This is the lower half of a ball-shaped robot head, 30 a year, indoors and painted. Datum: the ball's centre, z up.

- Below: a hub's rim at z −110, 87.6 mm inside and 103.6 outside, with four M4 threads on a 95 mm circle, at 45 degrees to the front. Screws go in from above.
- A bracket 54 mm wide, reaching 30 mm ahead of the axis, is later lowered through the floor into the hub.
- Above: the dome's skirt, 121 to 123.5 mm in radius, comes down to z −20 and rests on this part. Its foot is chamfered by 0.6 mm on both edges. A band (in front, a brow plate) is bonded round the skirt, 123.65 mm in inner radius, and reaches down to z −23. Three M3 screws hold the dome, radially at z −11: one at the rear and one 60 degrees to each side.
- Front: a red window, 2 mm thick and 123 mm in outer radius, is bonded in; its middle 56 mm stands 0.5 mm further out. It spans 69.5 degrees across and 12.2 to 56.8 degrees below level, and is lit from inside.
- A microphone inside needs to hear.

A visitor may lean on the dome with 150 N.

Lap, window seat and screw bosses in one thin shell suit sintered PA12; no tool would pay at 30 a year.

The shell has a 123 mm radius, like the window, and a 3 mm wall. At z −23 it steps out to a ledge 3 mm high, on which the dome's skirt rests. The 150 N spreads over a ring of about 1,000 mm², or 0.15 MPa. A lip of 120.5 mm radius rises inside the skirt with 0.5 mm of play and a chamfered lead-in. Three bosses behind it hold M3 heat-set inserts.

The ledge ends at 123 mm radius, 0.5 mm short of the skirt's outside. Flush with it, at 123.5 mm, the ledge would leave the dome's band only 0.15 mm, which paint and the usual spread of sintered parts, 0.3 mm or more, can close. At 123 mm it leaves 0.65 mm, more than the lip's play, and still bears the whole flat of the skirt's foot.

The window lies with 0.3 to 0.5 mm of play in a rebate 2.1 mm deep. That would leave 0.9 mm of wall, so the shell is 1.5 mm thicker there, and an opening slightly smaller than the window leaves a bonding edge.

The floor is 3 mm thick with an 85.6 mm hole. The bracket's front corners lie 40.4 mm from the axis and pass with 2.4 mm to spare. Six 2 mm holes, three on each side, let sound in.

CAD program (build123d, mm):

```python
"""Head bowl."""

import math
from functools import cache
from build123d import *

WALL = 3
BOWL_R = 123
BOWL_FOOT = -110
BAND_FOOT = -23
LIP_R = 120.5
LEDGE_R = 123  # bears the flat of the skirt's foot, and clears the band round the skirt by 0.65
VISOR_T, VISOR_ARC, VISOR_TOP, VISOR_FOOT = 2, 70, -12, -57  # degrees round and below the head's centre
SOUND_HOLES, SOUND_HOLE_D, SOUND_HOLE_DIP = (44, 47, 50), 2, 15  # for the microphone, under the band; degrees from the front and down
HUB_D = 103.6
HUB_WALL = 8
BOWL_PCD = 95
DOME_SCREWS, DOME_SCREW_Z = (30, 90, 150), -11  # degrees round the back of the band
SHELL_CLEAR = {3: 3.8, 4: 5, 5: 6.5}  # in formed and printed shells
UP = (0, 0, 1)
RIGHT = (1, 0, 0)
REAR = (0, 1, 0)
SIDES = (-1, 1)
HIGH = (Align.CENTER, Align.CENTER, Align.MAX)
CUT = Mode.SUBTRACT


def sin(degrees):
    return math.sin(math.radians(degrees))


def cos(degrees):
    return math.cos(math.radians(degrees))


def tan(degrees):
    return math.tan(math.radians(degrees))


def at(point, way=UP, across=None):
    """A place whose z points along way."""
    way = Vector(way).normalized()
    across = Vector(across or (REAR if abs(way.X) > 0.9 else RIGHT))
    return Plane(Vector(point), x_dir=across - way * across.dot(way), z_dir=way).location


def spots(points, z=0, way=UP):
    return [at((x, y, z), way) for x, y in points]


def circle_of(pcd, count=4, start=45):
    return [(pcd / 2 * cos(start + 360 * i / count), pcd / 2 * sin(start + 360 * i / count)) for i in range(count)]


def radial(angle, r, z):
    return at((r * cos(angle), r * sin(angle), z), (cos(angle), sin(angle), 0), UP)


def lifted(places, by):
    return [place * Pos(0, 0, by) for place in places]


def holes(places, d, depth, point=False):
    with Locations(*places):
        Cylinder(d / 2, depth, align=HIGH, mode=CUT)
    if point:
        with Locations(*lifted(places, -depth)):
            Cone(0, d / 2, d / 2 / tan(59), align=HIGH, mode=CUT)


DOME_FIXES = [radial(a, LIP_R, DOME_SCREW_Z) for a in DOME_SCREWS]


def sector(inner, outer, top, foot, arc):
    """A patch of a spherical shell that faces the front."""
    with BuildPart() as patch:
        with BuildSketch(Plane.XZ.rotated((0, 0, -90 - arc / 2))):
            with BuildLine():
                near, far = (CenterArc((0, 0), r, foot, top - foot) for r in (inner, outer))
                Line(near @ 0, far @ 0)
                Line(near @ 1, far @ 1)
            make_face()
        revolve(axis=Axis.Z, revolution_arc=arc)
    return patch.part


def ball_r(radius, z):
    return math.sqrt(radius**2 - z**2)


@cache
def make_head_bowl():
    inner, rim, floor = BOWL_R - WALL, BAND_FOOT + WALL, BOWL_FOOT + WALL
    mouth = HUB_D / 2 - HUB_WALL - 1
    with BuildPart() as bowl:
        with BuildSketch(Plane.XZ):
            with BuildLine():
                RadiusArc((ball_r(BOWL_R, BOWL_FOOT), BOWL_FOOT), (ball_r(BOWL_R, BAND_FOOT), BAND_FOOT), -BOWL_R)
                Polyline((ball_r(BOWL_R, BAND_FOOT), BAND_FOOT), (LEDGE_R, BAND_FOOT), (LEDGE_R, rim), (LIP_R, rim), (LIP_R, -4), (LIP_R - 1, -3),
                         (LIP_R - WALL, -3), (LIP_R - WALL, -ball_r(inner, LIP_R - WALL)))
                RadiusArc((LIP_R - WALL, -ball_r(inner, LIP_R - WALL)), (ball_r(inner, floor), floor), inner)
                Polyline((ball_r(inner, floor), floor), (mouth, floor), (mouth, BOWL_FOOT), (ball_r(BOWL_R, BOWL_FOOT), BOWL_FOOT))
            make_face()
        revolve(axis=Axis.Z)
        add(sector(inner - 1.5, inner + 1, VISOR_TOP + 1, VISOR_FOOT - 2, VISOR_ARC + 4))
        add(sector(BOWL_R - VISOR_T - 0.1, BOWL_R + 2, VISOR_TOP, VISOR_FOOT, VISOR_ARC), mode=CUT)
        add(sector(inner - 4, BOWL_R, VISOR_TOP - 2, VISOR_FOOT + 2, VISOR_ARC - 5), mode=CUT)
        with Locations(*lifted(DOME_FIXES, -1)):
            Cylinder(4.5, 6, align=HIGH)
        holes(DOME_FIXES, 4, 7)
        holes(spots(circle_of(BOWL_PCD), floor), SHELL_CLEAR[4], WALL)
        ways = [Vector(s * sin(a) * cos(SOUND_HOLE_DIP), -cos(a) * cos(SOUND_HOLE_DIP), -sin(SOUND_HOLE_DIP)) for s in SIDES for a in SOUND_HOLES]
        holes([at(way * (BOWL_R + 1), way) for way in ways], SOUND_HOLE_D, WALL + 3)
    return bowl.part


result = make_head_bowl()
```
